Twelve leads rise through the middle of a robot's turret and part there. A hood must cover them, hold their exits and keep out dust and splashes (IP54).

- Datum: the turret's axis on its deck, x forward. The leads rise through a 52 mm hole there.
- The deck is left as cast. Foam under the hood is held at 2 mm by spacers round three M5 threads, at (-83, ±29) and (79, 0).
- Backward, eight leads enter a conduit. Its fitting is 56 mm square, with M4 screws on a 44 mm square. A rubber grommet, 50 × 8 mm, grips them and wants a 48 mm seat.
- Forward, four leads leave by a split frame, 72 × 58 × 17 mm, with a 44 × 36 mm window and M4 screws on 60 × 40.
- A motor's side stands at y = 35, and another motor's seat at x = 92. The first motor's flange is 130 mm square, centred on x = 0, with its corners rounded to 15.6 mm.
- 300 a year.

A closed box with thick, threaded ends is a natural casting. I sand cast it in A356 on one core and mill only the faces that seal or carry something.

It is 66 mm wide, which leaves 2 mm to the motor, and 128 mm long between its milled ends. Sides and roof are 5 mm. The rear end is 12 mm: 8 for the grommet's seat and 4 for the shoulder behind it, with a 44 mm hole for the leads. The front end needs only thread for M4, so 7 mm does.

The split frame stands upright, since 72 mm is too much for the width. Its centre is 48 mm up, so its lower edge is 12 mm above the sealing face and clears the 7 mm lug beneath. The conduit leaves at 50 mm. The hood is 90 mm high, which leaves the leads room to turn from upright to level.

Three lugs reach out to the screws. The rear two are wider than the box and reach y = ±34.5, but one of them meets only the rounded corner of the motor's flange, and stays 1.4 mm off it. They are cast 2 mm over their height and milled, so each head bears on a flat face.

The part in CadQuery (millimetres):

```python
"""Cable hood. The origin is on the turret's axis, on the hood's sealing face, 2 mm above the deck; x points forward, z up."""

import math
import cadquery as cq

STOCK, DRAFT = 3, 1.5  # on the machined faces of castings; degrees
LEAD_IN = 0.5
CLEARANCE = {3: 3.4, 4: 4.5, 5: 5.5, 6: 6.6, 8: 9, 10: 11, 12: 13.5, 16: 17.5}
HOOD_X, HOOD_WIDTH, HOOD_HEIGHT, HOOD_WALL, HOOD_ENDS, HOOD_LUG = (-72, 56), 66, 90, 5, (12, 7), 7
HOOD_OUTLET, HOOD_ENTRY = 50, 48  # heights above its sealing face
HOOD_LUG_STOCK = 2  # milled off each lug, so that its screw bears on a cut face
FITTING_FLANGE, FITTING_SCREWS, FITTING_HOLE = (56, 6), 44, 44  # of the divisible fitting on the hood
HARNESS_GROMMET = (50, 8)
HARNESS_SEAT = 48
ENTRY_FRAME = (72, 58, 17)
ENTRY_WINDOW = (44, 36)
ENTRY_SCREWS = (60, 40)


def oblong(w, h, r):
    return cq.Sketch().rect(w, h).vertices().fillet(r)


def pad(sketch, height, x, y=0, edge=0):
    """A drafted extrusion from the cast underside, with its far edge rounded."""
    part = cq.Workplane("XY", origin=(x, y, -STOCK)).placeSketch(sketch).extrude(STOCK + height, taper=DRAFT)
    return part.faces(">Z").edges().fillet(edge) if edge else part


HOOD_HOLES = [(HOOD_X[0] - 11, -29), (HOOD_X[0] - 11, 29), (HOOD_X[1] + ENTRY_FRAME[2] + 6, 0)]
HOOD_PLAN = oblong(HOOD_X[1] - HOOD_X[0] + 2 * STOCK + 1, HOOD_WIDTH, 7)
HOOD_INSIDE = oblong(HOOD_X[1] - HOOD_X[0] - sum(HOOD_ENDS), HOOD_WIDTH - 2 * HOOD_WALL, 5)

hood = pad(HOOD_PLAN, HOOD_HEIGHT, sum(HOOD_X) / 2, edge=4)
for x, y in HOOD_HOLES:
    lug_y = y - math.copysign(2, y) if y else 0
    hood = hood.union(pad(oblong(40, 15, 5), HOOD_LUG + HOOD_LUG_STOCK, x - math.copysign(12.5, x), lug_y))

hood = hood.cut(pad(HOOD_INSIDE, HOOD_HEIGHT - HOOD_WALL, (sum(HOOD_X) + HOOD_ENDS[0] - HOOD_ENDS[1]) / 2, edge=2))

# sealing face
hood = hood.cut(cq.Workplane("XY", origin=(0, 0, -STOCK)).box(200, 100, STOCK, centered=(True, True, False)))

# screw holes
hood = hood.cut(
    cq.Workplane("XY").pushPoints(HOOD_HOLES).circle(CLEARANCE[5] / 2).extrude(HOOD_LUG + HOOD_LUG_STOCK + 0.5)
)

# screw seats
for x, y in HOOD_HOLES[1:]:
    hood = hood.cut(
        cq.Workplane("XY", origin=(x + math.copysign(6, x), 0, HOOD_LUG))
        .rect(24, 2 * y + 40)
        .extrude(HOOD_LUG_STOCK)
    )

# fitting seat
fitting = cq.Workplane("YZ", origin=(HOOD_X[0], 0, HOOD_OUTLET))
fitting_wall = HOOD_ENDS[0] + 3
hood = hood.cut(
    fitting.placeSketch(oblong(FITTING_FLANGE[0] + 8, HOOD_WIDTH + 14, 11)).extrude(-(STOCK + 1))
)

# conduit hole and grommet seat
hood = hood.cut(
    cq.Workplane("XY", origin=(HOOD_X[0], 0, HOOD_OUTLET))
    .polyline([
        (0, 0),
        (0, HARNESS_SEAT / 2 + LEAD_IN),
        (LEAD_IN, HARNESS_SEAT / 2),
        (HARNESS_GROMMET[1], HARNESS_SEAT / 2),
        (HARNESS_GROMMET[1], FITTING_HOLE / 2),
        (fitting_wall, FITTING_HOLE / 2),
        (fitting_wall, 0),
    ])
    .close()
    .revolve(360, (0, 0, 0), (1, 0, 0))
)

# conduit fitting screws
hood = hood.cut(
    fitting.rarray(FITTING_SCREWS, FITTING_SCREWS, 2, 2).circle(4 / 2).extrude(fitting_wall + 0.5)
)

# frame seat
hood = hood.cut(
    cq.Workplane("YZ", origin=(HOOD_X[1], 0, HOOD_ENTRY + 5))
    .placeSketch(oblong(HOOD_WIDTH + 14, ENTRY_FRAME[0] + 12, 11))
    .extrude(STOCK + 1)
)

# cable window and entry frame screws
entry = cq.Workplane("YZ", origin=(HOOD_X[1], 0, HOOD_ENTRY))
entry_wall = HOOD_ENDS[1] + 3
hood = hood.cut(entry.placeSketch(oblong(ENTRY_WINDOW[1], ENTRY_WINDOW[0], 6.1)).extrude(-entry_wall))
hood = hood.cut(
    entry.rarray(ENTRY_SCREWS[1], ENTRY_SCREWS[0], 2, 2).circle(4 / 2).extrude(-(entry_wall + 0.5))
)

result = hood
```
